- Finger wheel that sets the cutting depth of a hand plane: it runs along a fixed stud and carries a lever's fork with it.
- Datum: the boss face that the stud stands on. Stud 9/32-24 left-hand (7.14 × 1.058 mm), 26 mm long.
- Fork: two round pads, 7.5 mm across, 10.4 mm apart inside and 15 mm outside, one each side of the stud. Their centres start 6.3 mm from the face and travel 13 mm rearward.
- The fork's arms, up to 8 mm wide, rise to a pivot 10 mm behind the face and 23 mm above the stud.
- The hand grip stands 61 mm behind the face; a finger needs 20 mm.
- Load along the stud: 130 N. Slack between fork and nut should stay under 0.3 mm.
- 20,000 needed yearly.

Brass C360 turns cleanly from bar and runs well on a steel stud; it is oxidised dark.

The fork lies in a groove 7.75 mm wide, which gives its pads 0.25 mm of play. The 10 mm neck passes between them and leaves 1.4 mm of wall round the thread. A 15 mm collar closes the groove at the front.

The rim is 31.6 mm across. Moving 130 N takes about 0.22 Nm at a friction of 0.15 in the thread and under the fork's pads, so 14 N at the rim. It starts 12.6 mm from the nut's front, behind the fork's rising arms. Two shallow grooves split its 8.4 mm width into three knurled bands.

The nut is 21 mm long. Fully back, it still leaves about 26 mm to the grip. A 4 mm deep recess in the rear face lightens the wheel and leaves 17 mm of thread.

The part in OpenSCAD (millimetres):

```openscad
// Depth nut. The origin is the centre of its front face, which starts 0.6 mm behind the boss face; +Z runs rearward.
// The rim's three bands are knurled, but drawn smooth.

$fn = 96;

NO_9_32 = [7.14, 1.058];  // 9/32-24 left-hand, as on the stud
NUT_L = 21;
NUT_D = 31.6;
RIM_W = 8.4;
COLLAR_D = 15;
COLLAR_T = 1.8;
NECK_D = 10;
GROOVE_W = 7.75;
NUT_SIDE = [[COLLAR_D / 2 - 0.4, 0], [COLLAR_D / 2, 0.4], [COLLAR_D / 2, 10.6], [NUT_D / 2 - 2, NUT_L - RIM_W],
            [NUT_D / 2, NUT_L - RIM_W]];
NUT_BACK = [[NUT_D / 2, NUT_L], [13, NUT_L], [12.5, NUT_L - 0.5], [12.5, NUT_L - 4]];  // recess
NUT_GROOVES = [
    [COLLAR_T, GROOVE_W, NECK_D],
    for (k = [1, 2]) [NUT_L - RIM_W * k / 3 - 0.45, 0.9, NUT_D - 1.6]
];

bore = NO_9_32[0] / 2;

// Arc of radius r that rounds the corner p on the way from a to b
function fillet(a, p, b, r) =
    let (
        u = (a - p) / norm(a - p),
        v = (b - p) / norm(b - p),
        half = acos(u * v) / 2,
        c = p + (u + v) / norm(u + v) * r / sin(half),
        start = p + u * r / tan(half) - c,
        a0 = atan2(start.y, start.x),
        sweep = sign(cross(-u, v)) * (180 - 2 * half),
        n = ceil($fn * abs(sweep) / 360)
    )
    [for (i = [0:n]) c + r * [cos(a0 + sweep * i / n), sin(a0 + sweep * i / n)]];

module profile() {
    floor_end = [bore, NUT_BACK[3].y];
    polygon([
        [bore, 0],
        NUT_SIDE[0],
        NUT_SIDE[1],
        each fillet(NUT_SIDE[1], NUT_SIDE[2], NUT_SIDE[3], 1),
        NUT_SIDE[3],
        each fillet(NUT_SIDE[3], NUT_SIDE[4], NUT_BACK[0], 0.8),
        each fillet(NUT_SIDE[4], NUT_BACK[0], NUT_BACK[1], 0.8),
        NUT_BACK[1],
        NUT_BACK[2],
        each fillet(NUT_BACK[2], NUT_BACK[3], floor_end, 1),
        floor_end
    ]);
}

module nut() {
    rotate_extrude()
        difference() {
            profile();
            for (g = NUT_GROOVES)
                translate([g[2] / 2, g[0]])
                    square([NUT_D, g[1]]);
        }
}

nut();
```
